In a stove auger's gearbox, one compound gear takes the drive from a small pinion to the output wheel. It turns at about 3 rpm on a fixed 6 mm hardened pin, between two bosses 16.2 mm apart, with a 0.2 mm shim and 0.15 mm of play at each end. Measured from the front boss, the driving pinion (13 teeth, module 0.8, shift +0.3, 26.8 mm away) spans 0.35 to 6.85 mm. The output wheel (35 teeth, module 1.5, shift -0.3, 34.5 mm away) spans 6.85 to 15.85 mm. Beside the driving pinion's shaft, a larger wheel leaves 11.2 mm of radius free from 6.85 to 10.25 mm. Tooth forces are 291 N in and 762 N out at rated torque, and 2.25 times that in a jam. Pressure angle is 20°. It is greased once, and 60,000 are needed yearly.

Centres and modules fix 54 teeth for the wheel and 11 for the pinion. I press both as one piece in sintered nickel steel and harden it. No joint then has to carry 6.3 Nm between them, and the pores hold oil for the bore.

The wheel is 5.8 mm wide and 44.3 mm across. It stops 0.7 mm short of the output wheel. The pinion runs on to the far end, so it covers the whole 9 mm face of its mate. Its root stress is 762/(9 x 1.5 x 0.4) = 141 MPa, and about 320 MPa in a jam. A +0.3 shift thickens the roots of so few teeth, and each root is one full radius to limit the notch.

The pinion's tips reach 10.2 mm, inside the 11.2 mm free. Under its roots 3.8 mm of metal remains round the 6.05 mm bore, enough for the powder to fill.

The part in CadQuery (millimetres):

```python
"""Fourth gear. Z runs back from the wheel's front face, which lies 0.35 mm behind the front boss."""

from math import acos, atan2, cos, degrees, pi, radians, sin, tan
import cadquery as cq


def polar(r, angle):
    return r * cos(radians(angle)), r * sin(radians(angle))


MESHES = [(0.6, 12, 38), (0.6, 12, 40), (0.7, 12, 43), (0.8, 13, 54), (1.5, 11, 35)]
PRESSURE_ANGLE, SHIFT = 20, 0.3
BACKLASH = 0.06
GEARS = {1: (3, 6, 19.3, 5), 2: (3, 6.3, 13.8, 3), 3: (4, 3.8, 13.7, 3.4), 4: (6, 3.8, 19.3, 5.8)}
PIN_PLAY = 0.05


def involute(module, teeth, shift=0, thin=0):
    """A spur gear's outline with a tooth on +X; thin is taken off each tooth's thickness."""
    alpha, pitch = radians(PRESSURE_ANGLE), module * teeth / 2
    base, tip, root = pitch * cos(alpha), pitch + module * (1 + shift), pitch - module * (1.25 - shift)

    def flank(r, side, k=0):
        a = acos(min(1, base / r))
        half = degrees((pi / 2 + 2 * shift * tan(alpha) - thin / module) / teeth + tan(alpha) - alpha - tan(a) + a)
        return polar(r, 360 * k / teeth + side * half)

    foot = root
    for _ in range(8):  # the root is one full radius, tangent to both flanks at their feet
        gap = pi / teeth - atan2(*flank(foot, 1)[::-1])
        lean = gap + acos(min(1, base / foot))
        foot = (root + foot * sin(gap) * (1 - sin(lean)) / cos(lean)) / cos(gap)
    start = max(base, foot)
    radii = [start + (tip - start) * (k / 4) ** 1.5 for k in range(5)]

    outline = cq.Workplane("XY").moveTo(*flank(foot, -1))
    for k in range(teeth):
        if start > foot:
            outline = outline.lineTo(*flank(start, -1, k))
        outline = (
            outline.spline([flank(r, -1, k) for r in radii[1:]], includeCurrent=True)
            .threePointArc(polar(tip, 360 * k / teeth), flank(tip, 1, k))
            .spline([flank(r, 1, k) for r in radii[-2::-1]], includeCurrent=True)
        )
        if start > foot:
            outline = outline.lineTo(*flank(foot, 1, k))
        outline = outline.threePointArc(polar(root, 360 * (k + 0.5) / teeth), flank(foot, -1, k + 1))
    return outline.close()


def pinion_outline(mesh):
    module, teeth, _ = MESHES[mesh]
    return involute(module, teeth, SHIFT, BACKLASH * module)


def wheel_outline(mesh):
    module, _, teeth = MESHES[mesh]
    return involute(module, teeth, -SHIFT, BACKLASH * module)


n = 4

d, front, rear, wide = GEARS[n]
result = (
    wheel_outline(n - 1)
    .extrude(wide)
    .union(pinion_outline(n).extrude(rear - front))
    .cut(cq.Workplane("XY").circle((d + PIN_PLAY) / 2).extrude(rear - front))
)
```
